- The boom of a toy crane turns on this piece, which also keeps the pivot's screw from jamming the boom.
- Datum: the middle of the column, on the pivot axis.
- Column cheeks: outer faces 17.9 mm either side, with 8.2 mm holes. A fixed plate 3 mm thick at the middle has the same hole.
- Boom: 6 mm of plywood on each side, centred 11.5 mm from the middle, with 8.3 mm holes.
- An M6 nylon screw and nut pass through on the axis and are tightened hard by a child. Their faces bear outside the cheeks.
- Motion: 48° of slow rocking, dry, indoors.
- Worst load: 72 N from the boom, half on each side, while the middle plate pushes partly against it with 27 N.
- A year's need is 20,000.

The screw will be overtightened, so something other than the plywood must take its clamping force. This is a plain acetal bush 36 mm long. The cheeks measure 35.8 mm over their outer faces, so the screw head and nut seat on the bush and leave 0.2 mm free.

Acetal runs dry against plywood. The 8 mm outside diameter gives 0.3 mm of play in the boom and 0.2 mm in the column. The bore is 6.2 mm, which lets the M6 screw drop through and leaves a 0.9 mm wall.

The boom bears on 8 × 6 mm each side: 36 N / 48 mm² = 0.75 MPa. Its load sits 4.9 mm inboard of the cheek, so bending is at most 36 × 4.9 = 176 N mm, or about 5.5 MPa in the tube, without counting the screw.

It is drilled and parted off from 8 mm rod. A 0.3 mm chamfer on one end leads it through the holes.

CAD program (build123d, mm):

```python
"""Pivot sleeve, along z from its plain end at the origin; the middle of the column is at half its length, z = 18."""

from build123d import *

PLY = 3  # birch; set to the measured thickness of each lot, which the sleeve's length follows
BUSH_CHAMFER = 0.3
BOOM_GAP, BOOM_PLAY = 23, 0.4
BOOM_Y = (BOOM_GAP + PLY) / 2
COLUMN_Y = BOOM_Y + PLY + BOOM_PLAY
SCREW_HOLE = 6.2
SLEEVE_D, SLEEVE_L = 8, 2 * COLUMN_Y + PLY + 0.2  # screw and nut are drawn tight on its ends, and so can't pinch the boom
ON_END = (Align.CENTER, Align.CENTER, Align.MIN)

with BuildPart() as part:
    Cylinder(SLEEVE_D / 2, SLEEVE_L, align=ON_END)
    chamfer(part.edges().group_by(Axis.Z)[-1], BUSH_CHAMFER)
    Hole(SCREW_HOLE / 2)

result = part.part
```
